This part closes the oil-filled gear case of a robot's forearm and carries one end of two gear shafts. The datum is the output wheel's axis on the case's joint face, with distances given sideways and up. The shafts lie at (145.6, -20.5) and (240.1, 53.4) mm, each in a roller bearing 52 mm across and 15 mm wide that starts 4 mm behind the joint. The first shaft's wheel, 198 mm across, reaches 2 mm behind the joint. At worst one bearing pushes sideways with 15 kN. The output wheel's hollow neck, 80 mm across, turns in a lip seal of 100 x 12 mm, and a cable harness enters the neck from behind. The case's outline wraps circles of 144, 124, 98 and 94 mm radius about the output, first shaft, motor at (232.9, -28.8) and second shaft. It has fourteen M8 threads 10 mm inside its edge, and two 8 mm dowels about 440 mm apart. The oil level must be checkable. Hosing is usual; 1,500 a year.

The cover is a housing half as well as a lid, so its bearing seats must line up with the case. I cast it in A356, which is light at the rear of the arm, and have it hardened to the T6 temper before machining. The bearing's 15 kN over 52 x 15 mm is 19 MPa, well within what the alloy bears.

The 8 mm rear wall alone would hold the first shaft's boss too weakly: 15 kN at a lever of 75 mm is 1,125 N m. Reckoned as a plate clamped 84 mm from the shaft, the wall would see about 290 MPa, where A356 yields near 200 even in the T6 temper, and the seat would move by about 0.25 mm. So ribs run from the rear wall to 8 mm behind the joint, 6 mm clear of the first shaft's wheel: from this boss down to the shell, from it to the other boss, and from that one up to the shell. They are 10 mm thick in front and 12.7 mm at the wall, so that they leave the mould. Reckoned at 10 mm throughout, the lower rib, 74 mm deep, takes the 15 kN at 20 MPa on average. The push comes 33.5 mm off the rib's middle, which adds 55 MPa at its front edge: about 75 MPa there, even without the rear wall's help, and still well under the yield.

The shell is 90 mm deep, with a rim 22 mm wide at the joint for the fourteen M8 screws. Each bearing sits in a boss with 11 mm of wall. The boss is cored out behind the seat, so it does not become a heavy lump in the casting. The seats are 15.4 mm deep, which leaves the shafts 0.4 mm of end float.

One dowel has a round hole and the other a slot 10 mm long that points to it. This holds the seats in line without asking for an exact spacing.

The rear opening flares from 88 to 144 mm, so the harness meets no sharp edge. A G1/4 plug shows the oil level.

The part in CadQuery (millimetres):

```python
"""Rear cover.

X runs forward along the forearm, Y sideways and Z up. The brief's datum lies at (-240, 0, 0), and the cover reaches back from there to x = -330."""

import math
import cadquery as cq

X = cq.Vector(1, 0, 0)
LEAD_IN = 0.8
HOUSED = 0.03  # off the bore, N7, round a bearing's outer ring
DOWEL_D, DOWEL_LENGTH = 8, 20  # ISO 2338
DOWEL_SLOT = 10  # length of the slot, H7 across, for a dowel that only keeps its joint from turning
CLEARANCE = 9  # M8
G_QUARTER, G_QUARTER_PITCH = 13.15, 1.337  # ISO 228 pipe thread
MOTOR_4_SEAT = -167
CASE_JOINT = -240
CASE_REAR = -330
LEVEL_BOSS = 15  # height of the oil plug's boss inside the rear cover
STAGES = ((1.5, 18, 92), (2, 23, 97), (3, 20, 78))
SPANS = [m * (a + b) / 2 for m, a, b in STAGES]
TRAIN_ROOF = 77
JOURNAL = (25, 52, 15)  # NJ205
END_FLOAT = 0.4  # of a pinion shaft between housing and cover
RELIEF_D, RELIEF_DEPTH = 44, 1  # in the floor of each seat, so that only the outer ring bears on it


def polar(r, angle, about=(0, 0)):
    return about[0] + r * math.cos(math.radians(angle)), about[1] + r * math.sin(math.radians(angle))


def belt(x, circles, inset=0):
    """A wire across X, drawn taut, anticlockwise, round circles (y, z, radius)."""
    rounds = [((y, z), r - inset) for y, z, r in circles]
    normals = [
        math.degrees(math.atan2(b[1] - a[1], b[0] - a[0]) - math.acos((ra - rb) / math.dist(a, b)))
        for (a, ra), (b, rb) in zip(rounds, rounds[1:] + rounds[:1])
    ]
    sketch = cq.Workplane("YZ", origin=(x, 0, 0))
    for k, (centre, r) in enumerate(rounds):
        sweep = (normals[k] - normals[k - 1]) % 360
        start = polar(r, normals[k - 1], centre)
        sketch = sketch.lineTo(*start) if k else sketch.moveTo(*start)
        sketch = sketch.threePointArc(polar(r, normals[k - 1] + sweep / 2, centre), polar(r, normals[k], centre))
    return sketch.close().val()


def ruled_loft(*wires):
    return cq.Workplane(obj=cq.Solid.makeLoft(list(wires), True))


def spin(profile):
    """Revolves corners (x, r) about the X axis."""
    return cq.Workplane("XY").polyline(profile).close().revolve(360, (0, 0, 0), (1, 0, 0))


def spread(solid, points):
    """Copies of a solid, moved from the X axis to each point (y, z)."""
    return solid.newObject([solid.val().moved(cq.Location((0, y, z))) for y, z in points])


def bore(x, d, depth):
    """A seat with its lead-in, sunk from x towards the rear."""
    r = d / 2
    return spin([(x, 0), (x, r + LEAD_IN), (x - LEAD_IN, r), (x - depth, r), (x - depth, 0)])


def along(rim, count, first=0.0, out=0):
    """Evenly spaced points (y, z) on a rim or that far outside it, from the end of the rim that lies furthest to +y."""
    start = max(range(1000), key=lambda k: rim.positionAt(k / 1000).y) / 1000
    points = []
    for k in range(count):
        share = (start + (k + first) / count) % 1
        p = rim.positionAt(share) + rim.tangentAt(share).cross(X) * out
        points.append((round(p.y), round(p.z)))
    return points


SLOW_4 = polar(SPANS[2], -8)  # (y, z) of the shafts of axis 4
FAST_4 = polar(SPANS[1], 38, SLOW_4)
MOTOR_4 = polar(SPANS[0], -95, FAST_4)
JOURNALS = [FAST_4, SLOW_4]
CASE_SIDE = [(0, 0, 144), (*SLOW_4, 124), (*MOTOR_4, 98), (*FAST_4, 94)]
BOLT_RIM = belt(0, CASE_SIDE, 10)
BOLT_GRIP = 24
REAR_COVER_BOLTS = along(BOLT_RIM, 14)
DOWELS = along(BOLT_RIM, 14, 0.5)[5::7]
OIL_PLUG = (225, -8)  # oil level of axis 4

roof = MOTOR_4_SEAT - TRAIN_ROOF

# room inside the casting
room = ruled_loft(*(belt(x, CASE_SIDE, inset) for x, inset in ((CASE_JOINT + 1, 22), (CASE_REAR + 30, 28), (CASE_REAR + 8, 40))))
room = room.cut(spread(spin([(roof, 0), (roof, 37), (roof - 110, 39), (roof - 110, 0)]), JOURNALS))
for a, b in ((polar(124, -90, SLOW_4), SLOW_4), (SLOW_4, FAST_4), (FAST_4, polar(94, 90, FAST_4))):  # ribs tie both bosses to the shell, 6 behind the slow shaft's wheel
    room = room.cut(ruled_loft(*(belt(x, [(*a, half), (*b, half)]) for x, half in ((CASE_JOINT - 8, 5), (CASE_REAR, 6.5)))))
level_boss = spin([(CASE_REAR, 0), (CASE_REAR, 14), (CASE_REAR + LEVEL_BOSS, 12), (CASE_REAR + LEVEL_BOSS, 0)]).faces(">X").edges().fillet(2)
room = room.cut(spread(level_boss, [OIL_PLUG]))
room = room.cut(spin([(roof, 0), (roof, 59), (CASE_REAR, 78), (CASE_REAR, 0)]))

# casting
part = ruled_loft(*(belt(x, CASE_SIDE, inset) for x, inset in ((CASE_JOINT, 0), (CASE_REAR + 26, 7), (CASE_REAR, 32))))
part = part.edges().filter(lambda e: e.BoundingBox().xlen < 0.1 and e.Center().x < CASE_JOINT - 1).fillet(12)
pocket_x = CASE_JOINT - BOLT_GRIP - 2
pocket = spin([(pocket_x, 0), (pocket_x, 18), (pocket_x - 70, 20), (pocket_x - 70, 0)]).faces(">X").edges().fillet(0.5)
part = part.cut(spread(pocket, along(BOLT_RIM, 14, out=8)))
part = part.cut(room)
hollow = spin([(roof - 5, 0), (roof - 5, 20), (roof - 76, 18), (roof - 76, 0)]).faces("<X").edges().fillet(8)
part = part.cut(spread(hollow, JOURNALS))
part = part.cut(
    spin([(roof - 5, 0), (roof - 5, 44), (roof - 20, 44), (roof - 28, 55), (CASE_REAR + 4, 68), (CASE_REAR, 72), (CASE_REAR, 0)])
)  # the harness enters the dry, open arm shaft here

# seal and bearing seats
seat_depth = JOURNAL[2] + END_FLOAT
part = part.cut(bore(roof, 100, 12))
part = part.cut(spread(bore(roof, JOURNAL[1] - HOUSED, seat_depth), JOURNALS))
part = part.cut(
    cq.Workplane("YZ", origin=(roof - seat_depth, 0, 0)).pushPoints(JOURNALS).circle(RELIEF_D / 2).extrude(-RELIEF_DEPTH)
)

# The first dowel places the cover; the last dowel stands in a slot that points there.
first, last = DOWELS
towards = math.degrees(math.atan2(first[1] - last[1], first[0] - last[0]))
part = part.cut(
    cq.Workplane("YZ", origin=(CASE_JOINT, 0, 0)).pushPoints([first]).circle(DOWEL_D / 2).extrude(-(DOWEL_LENGTH / 2 + 3))
)
part = part.cut(
    cq.Workplane("YZ", origin=(CASE_JOINT + 1, 0, 0))
    .pushPoints([last])
    .slot2D(DOWEL_SLOT, DOWEL_D, towards)
    .extrude(-(DOWEL_LENGTH / 2 + 2))
)

# screws
heads = cq.Workplane("YZ", origin=(CASE_JOINT - BOLT_GRIP, 0, 0)).pushPoints(REAR_COVER_BOLTS)
part = part.cut(heads.circle(17 / 2).extrude(-3))
heads = cq.Workplane("YZ", origin=(CASE_JOINT - BOLT_GRIP, 0, 0)).pushPoints(REAR_COVER_BOLTS)
part = part.cut(heads.circle(CLEARANCE / 2).extrude(BOLT_GRIP + 1))

# oil plug: a thread in a deeper core hole
core = round(G_QUARTER - G_QUARTER_PITCH + 0.01, 1)
plug = cq.Workplane("YZ", origin=(CASE_REAR, 0, 0)).pushPoints([OIL_PLUG]).circle(G_QUARTER / 2).extrude(18)
part = part.cut(plug)
plug = cq.Workplane("YZ", origin=(CASE_REAR, 0, 0)).pushPoints([OIL_PLUG]).circle(core / 2).extrude(18 + 2 * G_QUARTER_PITCH)
part = part.cut(plug)

result = part
```
